Two columns carry the moving head of a laboratory osmometer. One has the drive rack. We need the other, which stops the head from turning and brings its cable up from below.

- It slides 102 mm in two sintered bronze bushes of 12.7 mm bore, up to 100 times a day each way.
- Its top fits an 11 mm bore in the head's 10 mm plate, its foot an 11 mm bore in an 8 mm bar. There are 179 mm between plate and bar. An M3 set screw bears on it from the side in each.
- The cable bundle is 2.8 mm thick and moves with the column. Its plug is fitted after threading. A slit rubber grommet for a 7 mm hole holds it in each end of the column.
- A hand on the head can apply 20 N, 85 mm in front of the columns. This column's half is 850 N mm.
- It stands beside a wet well and is wiped with 70% ethanol.
- 800 a year.

Since the cable has to travel with the head, the column is a tube, and the cable runs up inside it where nothing can catch it. I use thick 304 stainless tube, which stands the fluid and the ethanol. The ends are turned and the outside is ground to 12.6 mm, 0.1 mm under the bushes' bore, so that it slides freely and wears them little.

Each end has a 10.96 mm spigot, 10 mm long at the top and 8 mm at the foot. The shoulders are 179 mm apart and set the distance between head plate and bar without any adjustment. The whole column is 197 mm long, and chamfers lead it into bores and bushes.

The 7 mm bore passes the bundle loosely, takes the grommets that keep it off the bore's sharp edges, and leaves a wall of 2 mm under the set screws. Bending is greatest at the spigot: 850 N mm / 108 mm³ = 8 MPa. Strength is no concern, and the bushes decide the diameter.

CAD program (CadQuery, mm):

```python
"""Guide column."""

import cadquery as cq

COLUMN_D = 12.7
STROKE = 102
HEAD_Z = 244
HEAD_T = 10
FRAME_Z = 167
BAR_T = 8
BAR_Z = FRAME_Z - STROKE - BAR_T
COLUMN_L, COLUMN_BORE, SPIGOT_D, FIT, SLIDE_FIT = HEAD_Z + HEAD_T - BAR_Z, 7, 11, 0.04, 0.1


def to_axis(profile, bore=0):
    return [(bore / 2, profile[0][1]), *profile, (bore / 2, profile[-1][1])]


def column_end(length):
    """The spigot at a column's end, from its face inward."""
    spigot, r = (SPIGOT_D - FIT) / 2, (COLUMN_D - SLIDE_FIT) / 2
    return [(spigot - 0.5, 0), (spigot, 0.5), (spigot, length), (r - 0.3, length), (r, length + 0.3)]


bore = COLUMN_BORE
profile = column_end(BAR_T) + [(x, COLUMN_L - z) for x, z in column_end(HEAD_T)[::-1]]

result = (
    cq.Workplane("XZ")
    .polyline(to_axis(profile, bore))
    .close()
    .revolve(360, (0, 0, 0), (0, 1, 0))
)
```
